Job: close a robot's wheel gearbox and carry the outer bearings of its three shafts. Origin: the axle, on the joint face; x points to the motor.

- Axle: bearing 25 × 52 × 15, then a 30 × 42 × 7 seal.
- x = 77.0: bearing 15 × 32 × 9. x = 123.6: bearing 12 × 28 × 8. All start at the joint face and need 0.2 mm of end float.
- The case's outline is a belt round radii 84 (axle) and 46 (x = 123.6). It has 6.6 mm holes at radius 77, at 125°, 180° and 235°, and at (85, ±51); M5 threads at radius 77, at 85°, 152°, 208° and 275°, and at (156.6, 0); 5 mm dowels at radius 77, 105°, and at (133.6, -33).

The turning hub starts 32 mm out; beyond radius 160 the wheel's rim turns 29 mm out. The axle bearing takes 2.3 kN. The box holds grease and must open for repair. A 0.5 mm gasket lies between case and cover; it settles by up to 0.1 mm, which the end float allows for. Twenty a year.

Three bearing seats must line up with those in the case, so I mill them with the joint face in one set-up, from 6061-T6, and anodise the part.

The plate is 16 mm thick, which leaves 5.3 mm behind the middle bearing's relief. The axle's bearing seat, 15.2 mm deep, lies in the plate too. Only the axle's seal needs more depth: a 66 mm boss, 30 high, holds it in a 12 mm wall and stays 2 mm short of the hub. The seat's pressure is low, 2,300/(52 × 15) = 2.9 MPa. Each seat is 0.2 mm deeper than its bearing, for the float.

One dowel hole, 5.02 mm, places the cover. The other is a slot 6 mm long, which only stops it from turning, so the distance between the dowels isn't critical. Two M5 threads take jacking screws that lift the cover off.

The part in build123d (millimetres):

```python
"""Gear cover. Its joint face lies on z = 0."""

import math
from build123d import *

UP = (Align.CENTER, Align.CENTER, Align.MIN)
CLEAR = {3: 3.4, 4: 4.5, 5: 5.5, 6: 6.6, 8: 9}  # clearance holes, ISO 273 medium
HELIX = 15
FIRST = dict(module=1, pinion=18, wheel=72, middle=30, pinion_w=16, wheel_w=14)
SECOND = dict(module=1.25, pinion=17, wheel=102, middle=50, pinion_w=26, wheel_w=20)
MIDDLE_X = SECOND["module"] * (SECOND["pinion"] + SECOND["wheel"]) / 2 / math.cos(math.radians(HELIX))
INPUT_X = MIDDLE_X + FIRST["module"] * (FIRST["pinion"] + FIRST["wheel"]) / 2 / math.cos(math.radians(HELIX))
CASE_R = [(0, 84), (INPUT_X, 46)]
COVER_T = 16
BOSS_D = 66
BOSS_H = 30
BOLT_R = 77
BEARINGS = {"6001": (12, 28, 8), "6002": (15, 32, 9), "6004": (20, 42, 12), "6205": (25, 52, 15)}
OUTPUT_SEAL = (30, 42, 7)
LEAD = 0.5  # lead-in of bores and seats
END_FLOAT = 0.2  # the gasket settles by up to half of it


def polar(r, degrees, about=(0, 0)):
    return about[0] + r * math.cos(math.radians(degrees)), about[1] + r * math.sin(math.radians(degrees))


def turned(profile):
    """A solid of revolution about z from its (radius, z) corners."""
    return Solid.revolve(Face(Wire.make_polygon([(r, 0, z) for r, z in profile])), 360, Axis.Z)


CASE_BOLTS = [*[polar(BOLT_R, a) for a in (125, 180, 235)], (85, -51), (85, 51)]
COVER_SCREWS = [*[polar(BOLT_R, a) for a in (85, 152, 208, 275)], (INPUT_X + 33, 0)]
DOWELS = [polar(BOLT_R, 105), (INPUT_X + 10, -33)]
JACK_SCREWS = [polar(BOLT_R, 255), (INPUT_X + 10, 33)]  # M5 threads that lift the cover off its dowels
DOWEL_D = 5
DOWEL_DEPTH = 8
DOWEL_PLAY = 0.02
DOWEL_SLOT = 6  # the first dowel places the cover; the second lies in a slot of this length, and only keeps it from turning


def belt(circles):
    """The outline that a belt takes round circles (x, radius) on the x axis."""
    with BuildSketch(mode=Mode.PRIVATE) as outline:
        for (x0, r0), (x1, r1) in zip(circles, circles[1:]):
            a = math.degrees(math.acos((r0 - r1) / (x1 - x0)))
            Polygon(polar(r0, -a, (x0, 0)), polar(r1, -a, (x1, 0)), polar(r1, a, (x1, 0)), polar(r0, a, (x0, 0)), align=None)
        for x, r in circles:
            with Locations((x, 0)):
                Circle(r)
    return outline.sketch


def lead_in(d):
    """The chamfer at the mouth of a bore that runs up from z = 0."""
    return Solid.make_cone(d / 2 + LEAD, d / 2, LEAD)


def dowel_hole(d):
    """Reamed below z = 0, with the drill's way under it."""
    drill, depth = DOWEL_D / 2 - 0.1, DOWEL_DEPTH + 2
    return turned([(0, 0), (d / 2, 0), (d / 2, -DOWEL_DEPTH), (drill, -DOWEL_DEPTH), (drill, -depth), (0, -depth - 0.6 * drill)])


def dowel_slot():
    (x0, y0), (x1, y1) = DOWELS
    with BuildSketch(mode=Mode.PRIVATE) as slot:
        with Locations((x1, y1)):
            SlotOverall(DOWEL_SLOT, DOWEL_D + DOWEL_PLAY, rotation=math.degrees(math.atan2(y1 - y0, x1 - x0)))
    return slot.sketch


COVER_SEATS = [(MIDDLE_X, "6002"), (INPUT_X, "6001")]

with BuildPart() as cover:
    extrude(belt(CASE_R), amount=COVER_T, dir=(0, 0, 1))
    Cylinder(BOSS_D / 2, BOSS_H, align=UP)
    _, outside, width = BEARINGS["6205"]
    Cylinder(outside / 2, width + END_FLOAT, align=UP, mode=Mode.SUBTRACT)
    add([lead_in(outside), Pos(0, 0, width + END_FLOAT) * lead_in(OUTPUT_SEAL[1])], mode=Mode.SUBTRACT)
    Cylinder(OUTPUT_SEAL[1] / 2, BOSS_H - 2, align=UP, mode=Mode.SUBTRACT)
    Cylinder(OUTPUT_SEAL[1] / 2 - 4, BOSS_H, align=UP, mode=Mode.SUBTRACT)
    for x, size in COVER_SEATS:
        _, outside, width = BEARINGS[size]
        with Locations((x, 0, 0)):
            Cylinder(outside / 2, width + END_FLOAT, align=UP, mode=Mode.SUBTRACT)
            Cylinder(outside / 2 - 3, width + END_FLOAT + 1.5, align=UP, mode=Mode.SUBTRACT)
            add(lead_in(outside), mode=Mode.SUBTRACT)
    for places, d in ((CASE_BOLTS, CLEAR[6]), (COVER_SCREWS, CLEAR[5]), (JACK_SCREWS, 5)):
        with Locations(*places):
            Cylinder(d / 2, COVER_T, align=UP, mode=Mode.SUBTRACT)
    with Locations(Location((*DOWELS[0], 0), (180, 0, 0))):
        add(dowel_hole(DOWEL_D + DOWEL_PLAY), mode=Mode.SUBTRACT)
    extrude(dowel_slot(), amount=DOWEL_DEPTH, dir=(0, 0, 1), mode=Mode.SUBTRACT)

result = cover.part
```
